On the end of a hollow steel motor shaft, one nut has to hold a slip clutch's spring at a fixed height and carry an encoder ring. Take the shaft's end shoulder as z = 0. Below it is a 37 mm seat; above it an M35 x 0.5 thread runs from z = 1 to 4.2. The clutch's shim, 47 mm across, must be held at z = -2 against 130 N. The encoder ring (40 mm bore, 49 mm outside, 2 mm thick) lies with its underside at z = -0.8 and is read from above at z = 2.2, by a reader that starts at a radius of 21.5 mm. A fixed plate crosses at z = 5.2. The housing's wall stands round the nut, 64 mm in bore and up to z = 6.7. The shaft turns at 3,025 rpm and may run 60 K warm. The yearly need is 6,000.

The spring's height must not depend on how hard the nut is tightened, so the nut runs onto the shaft's shoulder. A 37 H7 bore, 2 mm long, centres it on the seat, because a fine thread alone would let the encoder ring run out.

I turn it from 42CrMo4. Aluminium would grow about 0.027 mm more than the steel seat over 60 K, and the ring would lose its centre.

A 48 mm flange covers the shim and is 1.2 mm thick, from z = -2 up to the ring's underside. Above it, a 39.97 mm seat takes the ring with room for adhesive and passes the reader by 1.5 mm. The nut ends at z = 4.2, 1 mm under the fixed plate. Two flats, 38 mm apart, are milled above the ring for a tubular spanner, which comes down from above before the plate is fitted: the housing's wall stands 2.5 mm higher than the nut's end and bars a flat one. They leave 1.5 mm of wall over the thread.

The part in CadQuery (millimetres):

```python
"""Large clutch nut. z = 0 is the middle of the joint's side port; the shaft's end shoulder lies at z = 38.5."""

import cadquery as cq

gear_face, gear_length = -54, 34
front_bearing, rear_bearing = (45, 55, 6), (40, 50, 6)  # 6709; 6708
stack, end_turn = 18, 5
star_seat, hub_seat = 37, 35
star_sheet = 1.5
nut, nut_flats = 48, 38  # the brake's slip clutch
code_bore = 40

SEAL = 4
READER = 3
AIR_GAP = 1
RETAINER = 1.5
CLUTCH_WASHER, CLUTCH_SHIM, CLUTCH_SPRING = 0.8, 0.3, 1.1  # the shim is picked from 0.1 to 0.5 to set the slip; with the 0.3 drawn, the large spring is 0.7 from flat
HUB_PILOT = 2
HUB_THREAD = 3.2
RELIEF = 1
CODE_RING = 2
BOND = 0.06

# the levels of the stack, worked out from the output toward the cap
gear_back = gear_face + gear_length
front_at = gear_back + SEAL + 1
carrier_end = front_at + front_bearing[2]
stack_at = carrier_end + RETAINER + 1 + end_turn
stack_end = stack_at + stack
rear_at = stack_end + end_turn + 1
deck = rear_at + 1.5 * rear_bearing[2]
clutch_at = deck + 0.5
star_at = clutch_at + CLUTCH_WASHER
star_top = star_at + star_sheet
spring_at = star_top + CLUTCH_WASHER
shim_at = spring_at + CLUTCH_SPRING
nut_face = shim_at + CLUTCH_SHIM
nut_at = nut_face + HUB_PILOT
shaft_end = nut_at + RELIEF + HUB_THREAD
plate_at = shaft_end + 1
ledge = plate_at - READER - AIR_GAP - CODE_RING

seat = code_bore - BOND / 2

# half section as (radius, z), with its chamfers
clutch_nut_profile = [
    (star_seat / 2 + 0.2, nut_face),
    (nut / 2 - 0.3, nut_face), (nut / 2, nut_face + 0.3),
    (nut / 2, ledge - 0.3), (nut / 2 - 0.3, ledge),
    (seat / 2, ledge),
    (seat / 2, shaft_end - 0.3), (seat / 2 - 0.3, shaft_end),
    (hub_seat / 2, shaft_end), (hub_seat / 2, nut_at),
    (star_seat / 2, nut_at), (star_seat / 2, nut_face + 0.2),
]

piece = cq.Workplane("XZ").polyline(clutch_nut_profile).close().revolve(360, (0, 0), (0, 1))

# wrench flats above the code ring
flats = (
    cq.Workplane("XY", origin=(0, 0, ledge + CODE_RING))
    .pushPoints([(0, side * (nut_flats + nut) / 2) for side in (-1, 1)])
    .box(nut, nut, nut, centered=(True, True, False))
)

result = piece.cut(flats)
```
